This piece sits in the middle of a bolted column and spaces two 6004 bearings, on which hand-turned rings run. Take the top face of the lower bearing as zero, with heights upward.

The piece below ends at zero in a flat face 19 mm across, from which a spigot 12 mm across rises 5 mm. The upper bearing (20 mm bore, 12 mm wide) lies from 4.5 to 16.5 mm. The piece above starts at 16.5 mm and has a socket 12.2 mm across and 5 mm deep, with a conical roof. Both bearings' inner rings are 27 mm outside; their outer rings and seals must stay free.

An M6 bolt runs through the middle and squeezes the stack with about 650 N for years. A knock on the product bends the column here with up to 5.3 N m. It is used indoors. We build fifty products a year, with one of these in each.

Three heights matter here: the 4.5 mm shoulder, the 12 mm journal and the 5 mm spigot. Printed upright in 0.1 mm layers, each comes out as a whole number of layers. The material is PETG, printed solid because the bolt squeezes it permanently.

The shoulder is 25 mm across, so it touches only the 27 mm inner rings. The journal is as long as the bearing is wide, so its end butts on the next piece and the bolt's force runs through plastic rather than through the inner ring. The balls lie outside its path either way. On the lower butt the contact is a ring from 13.2 to 19 mm: 650 N / 147 mm² = 4.4 MPa.

Twelve crush ribs, 20.2 mm over their crests, grip the bearing's bore. The socket underneath is 12.2 mm wide, 0.2 mm over the spigot. Its roof is a 45 degree cone, which prints without supports inside a hole that would be awkward to clean. The bolt hole is 6.6 mm.

The model, in CadQuery:

```python
"""Shaft."""

from math import copysign
import cadquery as cq

BIG_BORE = 20
BIG_W = 12
BEARING_EDGE = 0.3  # corners of the bearings' rings
PRESS = 0.2  # on crush ribs
PUSH = 0.2  # one print in another
LEAD = 0.5  # lead-in chamfers
EDGE = 0.4  # chamfer on edges that lie on the bed
CRUSH_COUNT, CRUSH_W, CRUSH_H, CRUSH_RAMP = 12, 0.8, 0.3, 1  # ribs in every bearing seat and on every journal
SHOULDER_D, SHOULDER_H = 25, 4.5  # between two 6004s; it touches only their inner rings
SPIGOT_D, SPIGOT_H = 12, 5  # centres the next shaft
BOLT_HOLE_D = 6.6  # M6 clearance


def turned(points):
    """A solid of revolution about Z from (radius, z) corners."""
    return cq.Workplane("XZ").polyline(points).close().revolve(360, (0, 0, 0), (0, 1, 0))


def crush_ribs(wall, crest, root, mouth):
    """Ribs on a round wall, from z = root toward the mouth, where they ramp down into it; wall and crest are radii."""
    back, ramp = 2 * wall - crest, mouth + copysign(CRUSH_RAMP, root - mouth)
    return (
        cq.Workplane("XY")
        .polarArray(wall, 180 / CRUSH_COUNT, 360, CRUSH_COUNT)
        .rect(4 * CRUSH_H, CRUSH_W)
        .extrude(2 * max(root, mouth))
        .intersect(turned([(back, root), (crest, root), (crest, ramp), (wall, mouth), (back, mouth)]))
    )


def journal(length, spigot):
    """A ribbed journal for a 6004, on z = 0. Its end butts on the next piece, so that the bolt only squeezes the column."""
    crest, s, hole, top = (BIG_BORE + PRESS) / 2, SPIGOT_D / 2, BOLT_HOLE_D / 2, length + SPIGOT_H
    wall = crest - CRUSH_H
    end = [(s, length), (s, top - LEAD), (s - LEAD, top), (hole + LEAD, top), (hole, top - LEAD)] if spigot else [(hole, length)]
    body = turned([(hole, 0), (wall, 0), (wall, length - BEARING_EDGE), (wall - BEARING_EDGE, length), *end])
    return body.union(crush_ribs(wall, crest, 0, length - LEAD))


length = BIG_W
spigot = True

r, socket = SHOULDER_D / 2, (SPIGOT_D + PUSH) / 2
shaft = (
    turned([(0, 0), (r - EDGE, 0), (r, EDGE), (r, SHOULDER_H), (0, SHOULDER_H)])
    .union(journal(length, spigot).translate((0, 0, SHOULDER_H)))
    .cut(turned([(0, 0), (socket + LEAD, 0), (socket, LEAD), (socket, SPIGOT_H), (0, SPIGOT_H + socket)]))
)

result = shaft
```
